In each track of the robot, a grease-filled adjuster pushes the front idler forward to tension the chain. This part joins the adjuster to the two arms that hold the idler's axle, and slides with them.

From the idler's axle as datum: the adjuster's shoulder, 36 mm across, bears 152 behind and 9.4 above. An M16 stud, 22 long, sticks out of it. The arms are 40 thick and 59 tall, centred 69 to each side and level with the axle. They will be cut to meet your part. The idler's flange has a radius of 112.

All of it slides in a channel 180 wide, between rails and guides 59.6 apart.

The recoil springs behind the adjuster give way at 42 kN, so design for that as a steady push. Grit and water get in. Quantity: 80 a year.

This is a short beam, pushed in the middle and held at both ends. Between shoulder and idler flange there are 152 − 112 = 40 mm. I use 30 of them and keep 10 clear.

Taking the push as a point load, the bending moment is 42 kN × 138 mm / 4 = 1.45 kN m. The weakest section is at the stud's hole: (59 − 16) × 30² / 6 = 6,450 mm³, so 225 MPa. Mild steel would be at its limit; S355 leaves a factor of about 1.5.

It is a plain block cut from plate, 177 × 59 × 30, which slides in the channel with the arms. The M16 thread sits 9.4 above the middle, in line with the adjuster. It only locates, as the shoulder carries the push. Two 13.5 mm holes, 69 each side of the middle, take M12 bolts into the ends of the arms.

The part in build123d (millimetres):

```python
"""Yoke bridge. x runs across the track, y up, z forward; z = 0 is the face that meets the adjuster's shoulder, 152 behind the idler's axle, and y = 0 is level with the axle."""

from math import radians, sin
from build123d import *

def grid(xs, ys):
    return [(x, y) for x in xs for y in ys]


def both(value, centre=0):
    return centre - value, centre + value


CLEAR = {3: 3.4, 4: 4.5, 5: 5.5, 6: 6.6, 8: 9, 10: 11, 12: 13.5, 16: 17.5, 20: 22}
CHAIN_PITCH = 90
SPROCKET_TEETH = 18
LINK_IN = 27
LINK_OUT = 25
SHOE_T = 6
GROUSER = 14
LINK_TURN = 720 / SPROCKET_TEETH
CHAIN_R = CHAIN_PITCH / 2 / sin(radians(LINK_TURN / 2))
PIN_Z = LINK_OUT + SHOE_T + GROUSER
AXLE_Z = PIN_Z + CHAIN_R
IDLER_HALF = 48.5
ROLLER_R = 35
ROLLER_Z = PIN_Z + LINK_IN + ROLLER_R
RAIL = 30
AXLE_FLAT = 20
RAIL_Z = ROLLER_Z + AXLE_FLAT / 2
YOKE_HALF = AXLE_Z - RAIL_Z - RAIL
YOKE_T = 40
TENSIONER_Z = 186
BRIDGE_T = 30


def outline(corners, plane=Plane.XY):
    """A sketch through corners (x, y), or (x, y, radius) where they are rounded."""
    with BuildSketch(plane) as sketch:
        Polygon(*[c[:2] for c in corners], align=None)
        for radius in sorted({c[2] for c in corners if len(c) > 2}):
            fillet([sketch.vertices().sort_by_distance((*c[:2], 0))[0] for c in corners if c[2:] == (radius,)], radius)
    return sketch.sketch


def oblong(xs, ys, radius=0):
    return [(x, y, radius) if radius else (x, y) for x, y in ((xs[0], ys[0]), (xs[1], ys[0]), (xs[1], ys[1]), (xs[0], ys[1]))]


def circles(d, spots, plane=Plane.XY):
    with BuildSketch(plane) as sketch:
        with Locations(*spots):
            Circle(d / 2)
    return sketch.sketch


def cut(sketch, depth=None):
    """Takes a sketch away: through all, or so deep along its normal."""
    extrude(sketch, depth or 3000, both=not depth, mode=Mode.SUBTRACT)


def holes(d, spots=((0, 0),), plane=Plane.XY, depth=None):
    cut(circles(d, spots, plane), depth)


def block(xs, ys, zs, radius=0, mode=Mode.ADD):
    extrude(outline(oblong(sorted(xs), sorted(ys), radius), Plane.XY.offset(min(zs))), abs(zs[1] - zs[0]), mode=mode)


YOKE_BOLTS = grid(both(IDLER_HALF + 0.5 + YOKE_T / 2), [0])

with BuildPart() as p:
    block(both(IDLER_HALF + YOKE_T), both(YOKE_HALF), (0, BRIDGE_T))
    holes(16, [(0, TENSIONER_Z - AXLE_Z)])
    holes(CLEAR[12], YOKE_BOLTS)

result = p.part
```
